This is the top section of a steering servo's housing. It closes the gear room, carries the upper ends of three axes and bolts to the car. x is from mid-length, z from the servo's floor; axes lie at y = 0.
- Tray face z 44, four M4 screws at 75 x 17.5 mm, opening 67 x 31.
- Case joint z 38.5, round a 62 x 26 room; the case below has a 63.8 x 27.8 rebate for a tongue; cord seal pressed at z 36.8; 3 mm peg at x 28, up to z 39.8; four 2.5 mm screws at 59.2 x 23.2, reaching z 46.2.
- x -18.5: bearing 8 x 16 x 4 from z 52.2, loaded with 350 N; 8 mm shaft with a 1.2 mm cord ring. The arm pulls 118 N sideways at z 64 and sweeps above z 61.
- x -2.4 and 12: 5 mm pin bushes, 3 long, lower faces z 52.3.
- Label, 14 x 15.
- Mud, petrol; 20,000 a year.

The cover has to put three upper seats exactly over their lower ones. It is moulded in PA6-GF30, with all the seats in one core, and parts under the ears, where the body is widest.

A 3.02 mm hole takes the peg, and the tongue fits closely only on two 8 mm lands beside the shaft. Elsewhere it has room, so it locates without binding. Its end presses the cord seal.

The bearing's pocket is 15.94 mm, for a press fit. Above it lie the shaft ring's seat and a lip with an 8.2 mm hole, which keeps coarse dirt off the ring.

The ears are 3.5 mm thick. The arm's 118 N acts 20 mm above the tray, and the nearer ear takes three quarters of it: about 101 N at each screw, 4.8 mm from the wall, or 16 MPa at the root.

The 2.1 mm pilot holes let the 2.5 mm screws form their own threads over about 7 mm. A raised pad takes the label.

CAD program (CadQuery, mm):

```python
"""Gear cover."""

from math import sqrt
import cadquery as cq

CASE_L, CASE_W, CORNER_R, DRAFT = 66, 30, 2, 0.5
SEAM_Z = 38.5
SEAM_BREAK = 0.15
COVER_L, COVER_W, TOP_Z, EDGE_R, BLEND_R = 65.4, 29.4, 56.6, 0.4, 0.2
STEP_X, STEP_Z = 26.3, 51.1
PLATEAU_H, PLATEAU_L, PLATEAU_W, PLATEAU_R = 0.4, 63.4, 26.8, 1
PAD_X, PAD_RAMP_X, PAD_END_X, PAD_Y, PAD_H, PAD_GAP, PAD_R = -4.3, 20, 25.5, 5.9, 1.2, 0.9, 1.6
BOSS_D, BOSS_Z, DISC_D, DISC_H = 17.5, 60.3, 13.4, 0.2
EAR_SPAN, EAR_Z, EAR_T = 83, 44, 3.5
MOUNT_D, MOUNT_PITCH, MOUNT_SLOT = 5.8, (75, 17.5), 3.4  # large-scale servo tray, M4 screws
RIB_W, RIB_H, RIB_DRAFT, RAMP_CROWN = 3.5, 2, 5, 0.15
ROOM_L, ROOM_W, ROOM_CUT, ROOM_R, INSIDE_R = 62, 26, 7.7, 2, 0.6
DECK_Z = 36.8
CEILING_Z = 55
STEP_WALL = 1.8
TONGUE_W, SEAM_PLAY, LAND_L, REGISTER_PLAY = 0.8, 0.1, 8, 0.02  # the tongue fits closely only at two lands beside the output
PEG_X, PEG_D, PEG_H, POST_D = 28, 3, 3, 6  # a peg on the deck and its post in the cover
SCREW_PITCH = (59.2, 23.2)
SCREW_PILOT = 2.1
MESH_1 = (0.4, 11, 61, 0.1)
MESH_4 = (0.7, 13, 33, 0.06)
OUTPUT_X = -18.5
CENTRE_X = OUTPUT_X + MESH_4[0] * (MESH_4[1] + MESH_4[2]) / 2
MOTOR_X = CENTRE_X + MESH_1[0] * (MESH_1[1] + MESH_1[2]) / 2
PIN_BUSH_D = 5
PIN_BUSH_L = 3
PIN_BOSS_D = 8.4
COVER_BUSH_Z = 52.3
BUSH_PROUD = 0.2
LEAD_IN = 0.3
BEARING_W = 4
BEARING_Z = 52.2
BEARING_POCKET = 15.94
BEARING_BOSS_D = 19.6
BEARING_RELIEF_D = 14
RING_RELIEF = 0.2
SHAFT_RING_SEAT = 10.05
LIP_Z = 57.8
LIP_HOLE = 8.2
REBATE = TONGUE_W + SEAM_PLAY


def rising(z, x=0):
    """A workplane at height z, for what is extruded upward."""
    return cq.Workplane("XY", origin=(x, 0, z))


def hanging(z, x=0):
    """A workplane at height z, for what is extruded downward; its y runs the other way."""
    return cq.Workplane(cq.Plane(origin=(x, 0, z), xDir=(1, 0, 0), normal=(0, 0, -1)))


def rims_at(part, z, d):
    return part.edges("%CIRCLE").filter(lambda e: abs(e.Center().z - z) < 1e-4 and abs(2 * e.radius() - d) < 0.02)


def rounded(length, width):
    """A rectangle with the corners of the case."""
    return cq.Sketch().rect(length, width).vertices().fillet(CORNER_R)


def room(grown=0.0):
    """The outline of the room inside the case, grown all round."""
    x, y, cut = ROOM_L / 2 + grown, ROOM_W / 2 + grown, ROOM_CUT + grown * (2 - sqrt(2))
    return cq.Sketch().rect(2 * x, 2 * y).vertices().chamfer(cut).reset().vertices().fillet(ROOM_R + grown)


ear_top, seat_top = EAR_Z + EAR_T, BEARING_Z + BEARING_W
step_ceiling, post_foot = STEP_Z - TOP_Z + CEILING_Z, DECK_Z + LEAD_IN

# Body, stepped at the far end; it is widest under the ears, where the mould parts
cover = (
    hanging(EAR_Z)
    .placeSketch(rounded(COVER_L, COVER_W))
    .extrude(EAR_Z - SEAM_Z, taper=DRAFT)
    .edges("<Z")
    .chamfer(SEAM_BREAK)
)
for end, top in ((COVER_L / 2, STEP_Z), (STEP_X + 0.1, TOP_Z)):
    tier = (
        rising(EAR_Z, (end - COVER_L / 2) / 2)
        .placeSketch(rounded(COVER_L / 2 + end, COVER_W))
        .extrude(top - EAR_Z, taper=DRAFT)
        .edges(">Z")
        .fillet(EDGE_R)
    )
    cover = cover.union(tier)

# Ears with open mounting holes and a rib on each
ears = (
    rising(EAR_Z)
    .placeSketch(rounded(EAR_SPAN, COVER_W))
    .extrude(EAR_T, taper=DRAFT)
    .cut(hanging(ear_top).rarray(*MOUNT_PITCH, 2, 2).circle(MOUNT_D / 2).extrude(EAR_T, taper=DRAFT))
    .cut(
        hanging(ear_top)
        .rarray(EAR_SPAN, MOUNT_PITCH[1], 2, 2)
        .rect(EAR_SPAN - MOUNT_PITCH[0], MOUNT_SLOT)
        .extrude(EAR_T, taper=DRAFT)
    )
)
rib_end = EAR_SPAN / 2 - 0.1
rib_profile = (
    cq.Workplane("XZ")
    .polyline([
        (-rib_end, ear_top),
        (rib_end, ear_top),
        (rib_end - RIB_H, ear_top + RIB_H),
        (-rib_end + RIB_H, ear_top + RIB_H),
    ])
    .close()
    .extrude(RIB_W, both=True)
)
ribs = (
    rising(ear_top)
    .rect(EAR_SPAN, RIB_W)
    .extrude(RIB_H, taper=RIB_DRAFT)
    .intersect(rib_profile)
    .edges(">Z")
    .fillet(BLEND_R)
)
cover = cover.union(ears).union(ribs)

# Low plateaus on the top and on the step, with blended edges
pad_clearance = (
    cq.Workplane(origin=(PAD_X - PAD_GAP, PAD_Y + PAD_GAP - CASE_W, TOP_Z))
    .box(CASE_L, CASE_W, PLATEAU_H, centered=False)
    .edges("|Z")
    .fillet(PAD_R + PAD_GAP)
)
plateau = (
    rising(TOP_Z, -PLATEAU_L / 2)
    .box(PLATEAU_L / 2 + PAD_END_X, PLATEAU_W, PLATEAU_H, centered=(False, True, False))
    .cut(pad_clearance)
    .edges("|Z and (<X or >X or <Y or >Y)")
    .fillet(PLATEAU_R)
    .edges(">Z")
    .fillet(BLEND_R)
)
step_plateau = (
    rising(STEP_Z, 2 * STEP_X - PLATEAU_L / 2)
    .box(2 * (PLATEAU_L / 2 - STEP_X), PLATEAU_W, PLATEAU_H, centered=(False, True, False))
    .edges("|Z")
    .fillet(PLATEAU_R)
    .edges(">Z")
    .fillet(BLEND_R)
)
cover = cover.union(plateau).union(step_plateau)

# Label pad, which runs out in a crowned ramp
crease, foot = (PAD_RAMP_X, TOP_Z + PAD_H), (PAD_END_X, TOP_Z)
ramp = (
    cq.Workplane("XZ")
    .moveTo(*crease)
    .sagittaArc(foot, RAMP_CROWN)
    .lineTo(PAD_END_X, TOP_Z + PAD_H)
    .close()
    .extrude(CASE_W, both=True)
)
label_pad = (
    cq.Workplane(origin=(PAD_X, -PLATEAU_W / 2, TOP_Z))
    .box(PAD_END_X - PAD_X, PAD_Y + PLATEAU_W / 2, PAD_H, centered=False)
    .edges("|Z and <X and >Y")
    .fillet(PAD_R)
    .edges("|Z and <X and <Y")
    .fillet(PLATEAU_R)
    .edges(">Z")
    .fillet(BLEND_R)
    .cut(ramp)
)
cover = cover.union(label_pad)

# Shaft boss, blended into the plateau
boss = (
    rising(TOP_Z, OUTPUT_X)
    .circle(BOSS_D / 2)
    .extrude(BOSS_Z - TOP_Z, taper=1)
    .edges(">Z")
    .fillet(BLEND_R)
)
cover = cover.union(boss)
cover = rims_at(cover, TOP_Z + PLATEAU_H, BOSS_D).fillet(BLEND_R)
cover = cover.union(rising(BOSS_Z, OUTPUT_X).circle(DISC_D / 2).extrude(DISC_H))

# Tongue that presses the seam ring, with its two locating lands, and the gear room
lands = (
    rising(DECK_Z, OUTPUT_X)
    .box(LAND_L, ROOM_W + 2 * REBATE - REGISTER_PLAY, SEAM_Z - DECK_Z, centered=(True, True, False))
    .edges("|Z")
    .fillet(TONGUE_W)
)
tongue = (
    rising(DECK_Z)
    .placeSketch(room(TONGUE_W))
    .extrude(SEAM_Z - DECK_Z)
    .union(lands)
    .edges("<Z")
    .chamfer(SEAM_BREAK)
)
gear_room = (
    rising(DECK_Z)
    .placeSketch(room())
    .extrude(CEILING_Z - DECK_Z, taper=DRAFT)
    .edges(">Z")
    .fillet(INSIDE_R)
    .cut(
        hanging(CEILING_Z, STEP_X - STEP_WALL + CASE_W / 2)
        .rect(CASE_W, 2 * CASE_W)
        .extrude(TOP_Z - STEP_Z, taper=DRAFT)
    )
)
cover = cover.union(tongue).cut(gear_room)

# Seats of the bearing and the shaft ring
cover = cover.union(
    hanging(CEILING_Z, OUTPUT_X).circle(BEARING_BOSS_D / 2).extrude(CEILING_Z - BEARING_Z, taper=2)
)
for d, top in ((BEARING_POCKET, seat_top), (BEARING_RELIEF_D, seat_top + RING_RELIEF), (SHAFT_RING_SEAT, LIP_Z), (LIP_HOLE, BOSS_Z + DISC_H)):
    cover = cover.cut(rising(BEARING_Z, OUTPUT_X).circle(d / 2).extrude(top - BEARING_Z))
cover = rims_at(cover, BEARING_Z, BEARING_POCKET).chamfer(LEAD_IN)
cover = rims_at(cover, seat_top + RING_RELIEF, SHAFT_RING_SEAT).chamfer(SEAM_BREAK)

# Bosses for the pin bushes
pins = [(CENTRE_X, 0), (MOTOR_X, 0)]
cover = cover.union(
    hanging(CEILING_Z)
    .pushPoints(pins)
    .circle(PIN_BOSS_D / 2)
    .extrude(CEILING_Z - COVER_BUSH_Z - BUSH_PROUD, taper=2)
)
cover = cover.cut(rising(COVER_BUSH_Z).pushPoints(pins).circle(PIN_BUSH_D / 2).extrude(PIN_BUSH_L))
cover = rims_at(cover, COVER_BUSH_Z + BUSH_PROUD, PIN_BUSH_D).chamfer(LEAD_IN)

# Post on the end wall that takes the deck's peg
post_end = ROOM_L / 2 + TONGUE_W / 2
post = (
    hanging(step_ceiling)
    .moveTo(post_end, POST_D / 2)
    .lineTo(PEG_X, POST_D / 2)
    .threePointArc((PEG_X - POST_D / 2, 0), (PEG_X, -POST_D / 2))
    .lineTo(post_end, -POST_D / 2)
    .close()
    .extrude(step_ceiling - post_foot, taper=DRAFT)
)
peg_hole = (PEG_D + REGISTER_PLAY) / 2
cover = (
    cover.union(post)
    .cut(rising(post_foot, PEG_X).circle(peg_hole).extrude(PEG_H))
    .cut(
        rising(post_foot + PEG_H, PEG_X)
        .circle(peg_hole)
        .extrude(step_ceiling - post_foot - PEG_H, taper=DRAFT)
    )
)
cover = rims_at(cover, post_foot, PEG_D + REGISTER_PLAY).chamfer(LEAD_IN)

# Pilot holes of the case screws, cored up to the roof
for x, top in ((-SCREW_PITCH[0] / 2, CEILING_Z), (SCREW_PITCH[0] / 2, step_ceiling)):
    cover = cover.cut(
        rising(SEAM_Z)
        .pushPoints([(x, SCREW_PITCH[1] / 2), (x, -SCREW_PITCH[1] / 2)])
        .circle(SCREW_PILOT / 2)
        .extrude(top - SEAM_Z, taper=DRAFT)
    )
cover = cover.cut(
    rising(SEAM_Z)
    .rarray(*SCREW_PITCH, 2, 2)
    .circle(SCREW_PILOT / 2 + LEAD_IN)
    .extrude(2 * LEAD_IN, taper=45)
)

result = cover
```
